Each of six rows has a meter that drops iron-coated rice seed in hills. Its body splits on the row's middle plane; you design the left half, 6,000 a year.

Datum: the roller's axis on that plane, u to the rear, v up, w to the left.
- The roller is 50 mm across and ends 10 mm left of the plane. Its 20 mm journal runs 17 mm further left and carries a retaining ring from w = 21.8.
- A brush 6 mm thick stands at u = 17 to 23, from v = 32 upward, and wipes the roller.
- The hopper sits at v = 66, with a 22 mm outlet over the axis and an M5 screw at w = 32.
- A cleaning window sits at u = 72, over v = -22 to 42, with an M5 screw at v = 12, w = 37.
- A steel arm at w = 50 carries the meter by M6 screws at (-38, 0) and (56, 50).
- Seed leaves downward, above v = -62.

The seed is abrasive and damp.

The body has to carry a bearing, guide the seed and hold a brush, so I mould it all in one. Glass-filled nylon is stiff enough to be clamped by long screws.

A web 3 mm thick stands 10.5 mm from the split, just beside the roller's end. Seed stays on the inner side. The outer side is an open box reaching to the arm at w = 50. Coring from both sides of the web keeps the walls near 3 mm, so they shrink evenly.

The bearing is a boss 11 mm long with a bore of 20.3 to 20.5 mm, which leaves the journal free in swollen or dirty nylon. Two ribs hold the brush between u = 17 and 23. Plain ribs wouldn't hold it up: the roller turns rearward and down past it, and could drag its back below v = 32, where the bristles sweep seed out of the cells. So the rear rib has a step under the brush's back, from u = 22.2 to 23 and v = 30 to 32, along the rib's whole depth. The bristles fill only u = 18 to 22, and pass it. I ask the right half's designer for the same step, so that the brush rests on both its ends. Other ribs lead the seed to the roller and down to the outlet.

Screws pass through moulded tubes across the full depth, so clamping doesn't bow the walls. There are four tubes; this mounting uses two. Two 7 mm holes take press-in M5 nuts for hopper and window.

CAD program (CadQuery, mm):

```python
"""Left seed meter half."""

from math import radians, tan
import cadquery as cq


def rect(u0, u1, v0, v1):
    return [(u0, v0), (u1, v0), (u1, v1), (u0, v1)]


Z = cq.Vector(0, 0, 1)
NUT_HOLE = 7
SHELL = 3
JOURNAL = 20
METER = [(-52, 66, 4), (-52, -30, 15), (-22, -58, 6), (40, -58, 6), (72, -42, 6), (72, 66, 4)]
METER_HALF, METER_TOP, METER_BACK, METER_WEB = 50, 66, 72, 12
METER_CHUTE = [(12.5, -56), (16, -56), (41, -22), (38, -20)]
BRUSH_RIB = [rect(23, 26, 30, 64), rect(22.2, 25, 30, 32)]  # its step holds up the brush's back
METER_BOLTS = [(-38, 0), (56, 50), (-38, 53), (48, -34)]
HOPPER_SCREW_Y, WINDOW_SCREW_Y, WINDOW_V = 32, 37, 12


def outline(corners):
    """A closed polygon; a corner's third number is its radius."""
    wire = cq.Wire.makePolygon([cq.Vector(c[0], c[1], 0) for c in corners], close=True)
    for corner in corners:
        if len(corner) > 2:
            point = cq.Vector(corner[0], corner[1], 0)
            vertex = min(wire.Vertices(), key=lambda v: (v.Center() - point).Length)
            wire = wire.fillet2D(corner[2], [vertex])
    return wire


def drafted(z, wire, depth, draft=1):
    """A pad that narrows from its plane by the draft angle."""
    return cq.Workplane("XY").add(wire).toPending().extrude(depth, taper=draft).translate((0, 0, z))


def cone(point, way, d, length, draft=1):
    """A boss or core pin that is d across at the point and narrows along way."""
    return cq.Solid.makeCone(d / 2, d / 2 - length * tan(radians(draft)), length, point, way)


# The left half: it meets its mate on z = 0, and is cored from both sides of its web.
inner, outer = METER_WEB - 1.5, METER_WEB + 1.5
journal = JOURNAL + 0.3
case = outline(METER)
cavity = case.offset2D(-SHELL)[0]

part = (
    drafted(METER_WEB, case, -METER_WEB, 0.6)
    .union(drafted(METER_WEB, case, METER_HALF - METER_WEB, 0.6))
    .cut(drafted(0, cavity, inner))
    .cut(drafted(METER_HALF, cavity, outer - METER_HALF, 0.6))
)

for mouth in (rect(-12, 12, 60, 70), rect(-12, 12, -62, -50), rect(66, 76, -22, 42)):
    part = part.cut(drafted(0, outline(mouth), inner))

for rib in ([(-50, 39), (-50, 43), (-19.5, 17.5), (-21.5, 15)], rect(14, 17, 34, 64), *BRUSH_RIB, METER_CHUTE):
    part = part.union(drafted(inner, outline(rib), -inner))

for way, length in ((Z, METER_HALF - METER_WEB), (-Z, METER_WEB)):
    for x, y in METER_BOLTS:
        foot = cq.Vector(x, y, METER_WEB)
        part = part.union(cq.Workplane(obj=cone(foot, way, 13, length, 0.6)))
        part = part.cut(cone(foot + way * length, -way, 6.4 + 2 * length * tan(radians(0.6)), length, 0.6))

part = part.union(cq.Workplane(obj=cone(Z * outer, Z, journal + 5.7, 8)))
part = part.cut(cone(Z * (outer + 8), -Z, journal + 0.24, 11, 0.6))

part = part.cut(
    cq.Solid.makeCylinder(NUT_HOLE / 2, 7, cq.Vector(0, METER_TOP + 1, HOPPER_SCREW_Y), cq.Vector(0, -1, 0))
)
part = part.cut(
    cq.Solid.makeCylinder(NUT_HOLE / 2, 7, cq.Vector(METER_BACK + 1, WINDOW_V, WINDOW_SCREW_Y), cq.Vector(-1, 0, 0))
)

result = part
```
